A robot's console lid, 4 mm ABS sheet, must be held down on a soft gasket at three places without visible screws, and be lifted off for service after one screw elsewhere is undone. Below it lies a 6.35 mm metal plate whose underside is 46.35 mm under the lid's top face, with a slot 14 wide and 22 long at each place; the lid is set down and then slid 9 mm along the slots. The gasket pushes up with an estimated 50 N at each place and has to stay squeezed by at least 0.5 mm once the lid is home. Sixty pieces a year are needed, for indoor use.

The piece is a hook bonded under the lid, whose toe slides beneath the plate. It is 12 wide, 1 mm clear on each side of the slot. The toe reaches 8 forward, and its tip slopes 1.5 mm over 4, so sliding the lid draws it down onto the gasket. Home, the toe has 0.3 of play under the plate; the gasket takes this up and stays squeezed by 0.7 of its full 1 mm.

Fifty newtons on the toe pull about 8 mm off the middle of the 8 mm neck. That is 400 N·mm over Z = 12 × 8² / 6 = 128 mm³: 3 MPa of bending and 0.5 of tension. It is printed solid in ABS, lying on its side, so this stress runs along the layers and not across them.

The foot spreads to 38 × 12 mm, 4.5 cm² of glue, and a sloping web behind the neck leads the pull into it.

CAD program (build123d, mm):

```python
"""Lid hook. Bonded under the lid; its ramp draws the lid down as it slides under the plate, before the screw goes in at the back.
Drawn in place: z = 0 is the lid's top face, y runs forward, and the front of the neck is at y = 317."""

from build123d import *

WALL = 4  # formed shells
BOND = 0.1  # the least glue line; the methacrylate fills up to 2
HOOK_V = 317
HOOK_W = 12
HOOK_TOE = 8
HEAVY = 6.35
FRAME_TOP = -40
FRAME_UNDER = FRAME_TOP - HEAVY

top, toe = -WALL - BOND, FRAME_UNDER - 0.3
with BuildPart() as hook:
    with BuildSketch(Plane.YZ):
        Polygon((HOOK_V - 30, top), (HOOK_V - 30, top - 4), (HOOK_V - 8, top - 14), (HOOK_V - 8, toe - 6), (HOOK_V + HOOK_TOE, toe - 6), (HOOK_V + HOOK_TOE, toe - 1.5), (HOOK_V + 4, toe), (HOOK_V, toe), (HOOK_V, top - 8), (HOOK_V + 8, top - 3), (HOOK_V + 8, top), align=None)
    extrude(amount=HOOK_W / 2, both=True)

result = hook.part
```
